- It carries the drive that swings one arm of a running robot, and closes that side of the torso frame.
- Datum: the shoulder axis and the drive's mounting plane, in which the inner face of the plate's middle lies. The drive's output looks outward.
- Drive: 68 mm across, inside the torso; six M3 threads on 60 mm. The outer ring of its output bearing, 51 mm, stands 1 mm proud of the datum and must be centred and clamped; the housing round it stands 0.15 mm back from the datum, so that the plate grips the ring first. The turning flange is 43.5 mm across, with its face 5 mm outside the datum.
- Frame: front and rear sheets with inner faces 104 mm apart. Each has two 4.5 mm holes, 24 mm above and below the axis and 1 mm inside the datum.
- A plastic collar sits against the outside, with M3 screws 38 mm ahead of and behind the axis.
- Load: 30 N m about the axis, and 30 N m across it when the arm is raised sideways.
- One design should serve left and right. 100 a year.

The drive wants a thin plate and the frame wants thick edges to screw into. Milling both from one 10 mm piece of 6061 avoids a joint between them.

The middle is pocketed to 4 mm over a width of 82 mm, which clears the 68 mm drive. Six countersunk M3 screws hold the drive. With 30 N m across the axis, the most loaded one bears 2 x 30,000 / (6 x 30) = 333 N. A 1 mm recess centres and clamps the bearing's outer ring, and a 47.5 mm opening lets the flange turn.

In front and behind, 11 mm of full thickness remains. Each edge takes two M4 threads from its frame sheet. These edges also stiffen the thin middle where the arm tries to bend it.

Two M3 threads through the 4 mm web hold the collar. The hole pattern is symmetrical, so the other shoulder uses the same plate turned about.

CAD program (build123d, mm):

```python
"""Shoulder plate, drawn in place on the left of the torso: X outward, Y to the back, Z up, origin on the waist axis at hip height.
The shoulder axis lies along X at y = 0, z = 342; the drive's mounting plane is at x = 144."""

import math
from dataclasses import dataclass, replace
from build123d import *

SHOULDER_Z = 342
SLIP = 0.04
PITCH = {2: 0.4, 2.5: 0.45, 3: 0.5, 4: 0.7, 5: 0.8, 6: 1, 8: 1.25}
CLEARANCE = {2: 2.4, 2.5: 2.9, 2.9: 3.4, 3: 3.4, 4: 4.5, 5: 5.5, 6: 6.6, 8: 9}
CAP, SUNK, BUTTON, GRUB, TAPPING = "ISO4762", "ISO10642", "ISO7380", "ISO4026", "TAPPING"
CAP_HEAD = {2: 3.8, 2.5: 4.5, 3: 5.5, 4: 7, 5: 8.5, 6: 10, 8: 13}
X, Y, Z = Vector(1, 0, 0), Vector(0, 1, 0), Vector(0, 0, 1)
CUT = Mode.SUBTRACT


def side(x):
    """The plane across X: sketches are in (y, z) and extrude toward +X."""
    return Plane.YZ.offset(x)


def aim(origin, z, y=None):
    """The place at origin whose z axis, and y axis if given, point these ways."""
    return (Plane(origin, z_dir=z) if y is None else Plane(origin, x_dir=Vector(y).cross(Vector(z)), z_dir=z)).location


def polar(radius, degrees):
    return radius * math.cos(math.radians(degrees)), radius * math.sin(math.radians(degrees))


def circle_of(diameter, count, start=0):
    return [polar(diameter / 2, start + 360 * k / count) for k in range(count)]


def outline(*corners):
    """A face through corners (u, v) or (u, v, radius)."""
    points, stops = [Vector(c[0], c[1]) for c in corners], []
    for k, (here, corner) in enumerate(zip(points, corners)):
        back, on = (points[k - 1] - here).normalized(), (points[(k + 1) % len(points)] - here).normalized()
        radius, half = corner[2] if len(corner) > 2 else 0, math.radians(back.get_angle(on)) / 2
        reach = radius / math.tan(half)
        stops.append((here + back * reach, here + (back + on).normalized() * (radius / math.sin(half) - radius), here + on * reach) if radius else (here,))
    edges = []
    for stop, following in zip(stops, stops[1:] + stops[:1]):
        if len(stop) == 3:
            edges.append(Edge.make_three_point_arc(*stop))
        if (stop[-1] - following[0]).length > 1e-6:
            edges.append(Edge.make_line(stop[-1], following[0]))
    face = Face(Wire(edges))
    return face if face.normal_at().Z > 0 else -face


def oblong(u0, u1, v0, v1, radius=0):
    return outline((u0, v0, radius), (u1, v0, radius), (u1, v1, radius), (u0, v1, radius))


def pad(plane, face, amount, mode=Mode.ADD):
    """Extrudes one outline in the part being built."""
    with BuildSketch(plane) as sketch:
        add(face)
    extrude(sketch.sketch, amount, dir=plane.z_dir, mode=mode)


def rounds(plane, diameter, amount, centres=((0, 0),), mode=Mode.ADD):
    """Round bosses, or with CUT plain holes, in the part being built."""
    with BuildSketch(plane) as sketch:
        with Locations(*centres):
            Circle(diameter / 2)
    extrude(sketch.sketch, amount, dir=plane.z_dir, mode=mode)


def spun(profile):
    """The solid of a closed profile of (diameter, z) about Z."""
    return Solid.revolve(Face(Wire.make_polygon([(d / 2, 0, z) for d, z in profile])), 360, Axis.Z)


def sleeve(bore, outside, z0, z1):
    return [(bore, z0), (outside, z0), (outside, z1), (bore, z1)]


@dataclass(frozen=True)
class Screws:
    """Like screws. Each seat is the place of a head, z pointing out; grip is the way from there to the tapped piece."""
    kind: str
    d: float
    length: float
    grip: float
    seats: tuple

    @property
    def head(self):
        return {CAP: CAP_HEAD.get(self.d), SUNK: 2.24 * self.d, BUTTON: 1.9 * self.d, TAPPING: 5.5, GRUB: self.d}[self.kind]

    @property
    def size(self):
        return f"{'' if self.kind == TAPPING else 'M'}{self.d:g}x{self.length:g}"

    def at(self, *places):
        return replace(self, seats=tuple(place * seat for place in places for seat in self.seats))

    def opposite(self):
        """The same screws on the robot's other side."""
        flip = lambda v: (-v.X, v.Y, v.Z)
        return replace(self, seats=tuple(aim(flip(seat.position), flip(Plane(seat).z_dir)) for seat in self.seats))

    def cut(self, profile):
        add([spun(profile).moved(seat) for seat in self.seats], mode=CUT)

    def clear(self, well=0, wider=0):
        """Clearance holes with their countersinks, and counterbores that rise by well. wider: more room, in large printed pieces."""
        hole, bore = CLEARANCE[self.d] + wider, math.ceil(self.head * 2 + 0.9) / 2 + wider
        mouth = [(hole, (hole - self.head) / 2), (self.head, 0)] if self.kind == SUNK else [(hole, 0)]
        self.cut([(0, -self.grip - 0.01), (hole, -self.grip - 0.01), *mouth, *([(bore, 0), (bore, well)] if well else []), (0, well)])

    def tap(self, through=0):
        """Tapped holes: through that thickness, or blind with room for the tap's lead. Tapping screws get a pilot hole."""
        if self.kind == TAPPING:
            return self.cut(sleeve(0, 0.8 * self.d, -self.length - 1, 0.01 - self.grip))
        if through:
            return self.cut(sleeve(0, self.d, -self.grip - through, 0.01 - self.grip))
        pitch = PITCH[self.d]
        thread, core = -self.length - 1.5 * pitch, self.d - pitch
        self.cut([(0, thread - 2 * pitch), (core, thread - 2 * pitch), (core, thread), (self.d, thread), (self.d, 0.01 - self.grip), (0, 0.01 - self.grip)])

    def posts(self, diameter, rise):
        """Solids for the bosses of a cover: from the tapped piece up past the heads."""
        return [spun(sleeve(0, diameter, -self.grip, rise)).moved(seat) for seat in self.seats]


def screws(kind, d, length, grip, way, points):
    return Screws(kind, d, length, grip, tuple(aim(point, way) for point in points))


HERE, ABOUT_TURN = Location(), Rot(0, 0, 180)
PILOT = 1
WINDING = 2
WEB = 1.5
BOARD = 1.6
BOARD_GAP = 2.8
LUG_D = 8
LUG_REACH = 1.2
WAVE_GAP = 0.6
NONIUS_D = 30


@dataclass(frozen=True)
class Socket:
    """A Micro-Fit bus socket on a drive's board: upright, or lying with its mouth outward."""
    angle: float
    radius: float
    ways: int
    upright: bool = False
    centre = property(lambda s: polar(s.radius, s.angle))
    surface_mounted = property(lambda s: not s.upright and s.radius - 5 < NONIUS_D / 2)  # no tail or peg comes through the board over the encoder disc

    def window(self, more=0):
        """Its opening in the cover, grown by more."""
        half = 1.5 * self.ways + 3 + more
        near, far = (self.radius - 5, self.radius + 4.5) if self.upright else (self.radius - 6.5, 100)
        return oblong(near - more, far + more, -half, half, 2.2 + more).rotate(Axis.Z, self.angle)


@dataclass(frozen=True)
class Drive:
    """A hollow-shaft joint module. Its mounting plane is z = 0, its output looks to +z and its first socket to +y."""
    name: str
    d: float
    length: float
    plate: float  # thickness of the plate that carries it and clamps its output bearing
    roller: tuple  # crossed roller bearing: bore, outside, width
    ball: tuple  # rotor bearings, 67 series
    gear: tuple  # ring gear: pitch diameter, outside, width
    module: float
    planets: tuple  # how many, in the first stage and in the output stage
    first_face: float  # width of the first stage's planets; the output stage has the rest of the ring
    ratio: float
    motor: tuple  # stator: bore, outside, stack
    tube: tuple  # cable tube: bore, outside
    mount: tuple  # thread, circle, count
    output: tuple  # thread, circle, pin
    cover_thread: float
    sockets: tuple
    amps: float  # drawn from the bus at rated work
    rated: float
    peak: float
    grams: tuple  # stator, magnet ring, ring gear, carrier, sun, output bearing
    sealed: bool = False  # its cover faces the weather
    neck: float = 0  # a tube that carries no lead is turned down to this where it passes the suns
    kin: object = None  # the size from which it takes all parts but its own
    own: tuple = ()

    press = property(lambda s: 0.08 if s.d > 80 else 0.06)  # of ring gear and front shield, in the warmed housing
    seal_thick = property(lambda s: 8 if s.d > 80 else 6.5)  # squeezed by 30%
    race = property(lambda s: (s.roller[0] + s.roller[1]) / 2)
    face = property(lambda s: s.plate + 1)
    roller_back = property(lambda s: PILOT - s.roller[2])
    gear_front = property(lambda s: s.roller_back - 1.5)
    gear_back = property(lambda s: s.gear_front - s.gear[2])
    iron_front = property(lambda s: s.gear_back - WEB - 0.5 - WINDING)
    iron_back = property(lambda s: s.iron_front - s.motor[2])
    shield_front = property(lambda s: s.iron_back - WINDING - 0.5)
    shield_back = property(lambda s: s.shield_front - WEB)
    back = property(lambda s: s.shield_back - PILOT)
    board_z = property(lambda s: s.shield_back - BOARD_GAP)
    front_seat = property(lambda s: s.motor[1] - 1.5)
    rear_seat = property(lambda s: s.motor[1] + 1)
    board_d = property(lambda s: s.motor[1] - 2)
    board_bore = property(lambda s: s.output_magnet_d + 0.4)  # the board lifts off over magnet and bush
    board_posts = property(lambda s: circle_of(s.motor[0] - 6, 4, 45) if s.d > 80 else circle_of(s.board_d - 7, 2, 45))
    rear_ball = property(lambda s: s.shield_back + 0.9 + WAVE_GAP)
    magnet_back = property(lambda s: s.board_z - BOARD - 2.5)
    spigot_d = property(lambda s: s.tube[1] + 2)  # of the output flange in its link, and of the tube's bush in the cover
    output_magnet_d = property(lambda s: s.tube[1] + 3)
    sun_d = property(lambda s: s.gear[0] / (math.sqrt(s.ratio) - 1))
    sun_stub = property(lambda s: s.tube[1] + (3 if s.d > 80 else 2.5))
    output_face = property(lambda s: s.gear[2] - 3 - s.first_face)
    sun_back = property(lambda s: s.gear_back - 11)
    tube_front_d = property(lambda s: s.neck or s.tube[1])
    hollow = property(lambda s: s.tube_front_d + 0.5)
    hub_d = property(lambda s: s.motor[0] - (9 if s.d > 80 else 7))
    hub_back = property(lambda s: (s.iron_front + s.iron_back) / 2 - 2)
    pins = property(lambda s: circle_of(s.output[1], 3, 90))
    output_holes = property(lambda s: circle_of(s.output[1], 6))
    lugs = property(lambda s: circle_of(s.gear[1] + 2 * LUG_REACH - LUG_D, 4))
    stator_lug = property(lambda s: circle_of(s.motor[1] + 2 * LUG_REACH - LUG_D, 1))

    def source(self, part):
        """The size that this part is drawn for."""
        return self if self.kin is None or part in self.own else self.kin.source(part)

    @property
    def leads(self):
        """Where the three phase pins and the thermistor's two rise from the winding."""
        radius = (s := self).motor[0] / 4 + s.motor[1] / 4
        step = math.degrees(s.d / 12 / radius)
        return [polar(radius, k * step) for k in (-1, 0, 1)] + [polar(radius, k * step - 45) for k in (-0.3, 0.3)]

    @property
    def mount_screws(self):
        thread, circle, count = self.mount
        return screws(SUNK, thread, 2 * thread + 4, self.plate, Z, [(*p, self.plate) for p in circle_of(circle, count, 90 + 180 / count)])

    @property
    def cover_screws(self):
        return screws(CAP, self.cover_thread, 8, 3, -Z, [(*p, self.back - 3) for p in circle_of((self.d + self.rear_seat) / 2, 4, 45)])

    @property
    def board_screws(self):
        return screws(CAP, 2, 5, BOARD, -Z, [(*p, self.board_z - BOARD) for p in self.board_posts])

    def link_screws(self, kind, length, seat):
        """The six screws that draw a link, the flange and the bearing's inner ring onto the carrier."""
        return screws(kind, self.output[0], length, seat, Z, [(*p, self.face + seat) for p in self.output_holes])

    def cut_seat(self, place):
        """In the plate that carries the drive: the opening, the pilot for the outer ring and the screw holes."""
        add(spun([(0, -0.01), (self.roller[1] + 0.6, -0.01), (self.roller[1] + SLIP, 0.27), (self.roller[1] + SLIP, PILOT), (self.race + 2, PILOT),
                  (self.race + 2, self.plate), (0, self.plate)]).moved(place), mode=CUT)
        self.mount_screws.at(place).clear()

    def cut_hub(self, place, depth, pin_depth=0):
        """In the link on the output: the bore for the flange's spigot and the hole of the clocking pin."""
        plane = Plane(place).offset(self.face)
        rounds(plane, self.spigot_d + 0.1, depth, mode=CUT)
        rounds(plane, self.output[2] + 0.1, pin_depth or depth, self.pins[:1], CUT)


COMPACT = Drive("Compact", 68, 47, 4, (40, 51, 5), (15, 21, 4), (45.5, 52, 14), 0.5, (3, 3), 5.5, 20.25, (42, 58, 9), (7, 8), (3, 60, 6), (4, 26, 3), 2.5,
                (Socket(90, 17, 4), Socket(270, 18, 4, True)), 2.5, 10, 30, (105, 25, 52, 125, 7, 26), sealed=True)
FRAME_IN = 52
FRAME_SHEET = 3
FRAME_OUT = FRAME_IN + FRAME_SHEET
SHOULDER_DRIVE = aim((144, 0, SHOULDER_Z), X, -Z)
FRAME_HALF = SHOULDER_DRIVE.position.X + COMPACT.plate


def frame_screws(points):
    return screws(BUTTON, 4, 10, FRAME_SHEET, -Y, [(x, -FRAME_OUT, z) for x, z in points]).at(HERE, ABOUT_TURN)


SHOULDER_PLATE_SCREWS = frame_screws([(hand * (FRAME_HALF - 5), SHOULDER_Z + z) for hand in (-1, 1) for z in (-24, 24)])
COLLAR_SCREWS = screws(BUTTON, 3, 6, 2.5, X, [(FRAME_HALF + 2.5, y, SHOULDER_Z) for y in (-38, 38)])

with BuildPart() as plate:
    pad(side(FRAME_HALF), oblong(-FRAME_IN, FRAME_IN, SHOULDER_Z - 36, SHOULDER_Z + 36, 4), -10)
    pad(side(SHOULDER_DRIVE.position.X), oblong(-41, 41, SHOULDER_Z - 40, SHOULDER_Z + 40), -10, CUT)
    COMPACT.cut_seat(SHOULDER_DRIVE)
    SHOULDER_PLATE_SCREWS.tap()
    COLLAR_SCREWS.tap(COMPACT.plate)

result = plate.part
```
